A trim panel in a contrasting colour for the outer side of a toy robot's left thigh.

- It lies on a flat cover wall of PC-ABS, 1.6 mm thick. Datum: the hip axis; y is negative toward the front, z up.
- The wall's front edge runs through (−16.7, 2), (−27.2, −29.3), (−27.6, −33.5) and (−17.4, −59). Its back edge runs through (−3.3, −14), (−7.4, −24.3), (−10.7, −31), (−10.7, −41) and (−8, −51). The panel should follow both.
- The wall has two 2.5 mm through holes, at (−13.5, −18) and (−15.5, −45).
- It may stand out by 1.5 mm at most, and behind the wall 6 mm is free.
- No load but handling and falls.
- It stays on for good.
- 3,000 a year.

A panel without load only has to keep its place and its colour. ABS moulds with a good surface, can be coloured right through and takes solvent cement.

A die-cut sheet would be simpler, but then the cement alone would have to align it. Moulding adds two studs for nothing. They are 2.4 mm in the 2.5 mm holes, so the panel can't slide or turn while the cement sets, and the cement has a small gap to fill. They are 2 mm long, so they pass the 1.6 mm wall by 0.4 mm, and their tips are chamfered by 0.3 mm to find the holes.

Solid studs would be 2.4 mm thick behind a 1 mm plate, where about 0.6 mm is the most that doesn't show. Each would leave a sink mark in the panel's face. So each stud has a 1.2 mm core hole from its tip down to the back of the plate, which leaves it a wall of 0.6 mm.

The plate is 1 mm thick. It follows the cover's front and back edges, from 10 mm below the hip axis to the lower end of the front edge at 59 mm.

The model, in build123d:

```python
"""Thigh plate left. The grey plate on the thigh's outer side; x from that side."""

import math
from build123d import *

LEAD_IN = 0.3
THIGH_FRONT = [(-16.7, 2), (-27.2, -29.3), (-27.6, -33.5), (-17.4, -59), (-17.9, -64, -16, -72)]
THIGH_BACK = [(-3.3, -14), (-7.4, -24.3), (-10.7, -31), (-10.7, -41), (-8, -51)]
SIDE_PLATE_T = 1
SIDE_PLATE_TOP = -10
STUD_D = 2.4
STUD_CORE_D = 1.2  # leaves the studs a wall of 0.6, so that the plate's face doesn't sink
STUDS = [(-13.5, -18), (-15.5, -45)]
PLANES = {"x": (Plane.YZ, Vector(1, 0, 0)), "y": (Plane.XZ, Vector(0, 1, 0)), "z": (Plane.XY, Vector(0, 0, 1))}


def rounds(d, places=((0, 0),)):
    with BuildSketch(mode=Mode.PRIVATE) as sketch:
        with Locations(*places):
            Circle(d / 2)
    return sketch.sketch


def outline(*corners):
    """A closed outline; a corner of four numbers is reached on an arc through its first two."""
    edges, here = [], corners[0]
    for corner in [*corners[1:], corners[0]]:
        if len(corner) == 4:
            edges.append(Edge.make_three_point_arc(here, corner[:2], corner[2:]))
        elif math.dist(here, corner) > 1e-6:
            edges.append(Edge.make_line(here, corner))
        here = corner[-2:]
    face = Face(Wire(edges))
    return Sketch([face if face.normal_at().Z > 0 else -face])


def tool(axis, sketch, start, end, draft=0):
    """A sketch extruded along x (drawn in y, z), y (x, z) or z (x, y); with draft it narrows toward its end."""
    plane, unit = PLANES[axis]
    way, solids = unit * math.copysign(1, end - start), []
    for face in sketch.faces():
        solid = extrude(Pos(unit * start) * (plane * face), abs(end - start), dir=way, mode=Mode.PRIVATE).solid()
        sides = [side for side in solid.faces() if abs(side.normal_at().dot(way)) < 0.5]
        solids.append(solid.draft(sides, Plane(unit * start, z_dir=way), draft) if draft else solid)
    return Compound(solids)


def pad(axis, sketch, start, end, draft=0, mode=Mode.ADD):
    add(tool(axis, sketch, start, end, draft), mode=mode)


with BuildPart() as plate:
    pad("x", outline((-9.5, SIDE_PLATE_TOP), (-20.5, SIDE_PLATE_TOP), *THIGH_FRONT[1:4], (-10, -58), *THIGH_BACK[::-1]), 0, SIDE_PLATE_T)
    pad("x", rounds(STUD_D, STUDS), 0, -2)
    chamfer(plate.edges().group_by(Axis.X)[0], LEAD_IN)
    pad("x", rounds(STUD_CORE_D, STUDS), -2, 0, mode=Mode.SUBTRACT)  # after the chamfer, which is for the outer edges only

result = plate.part
```
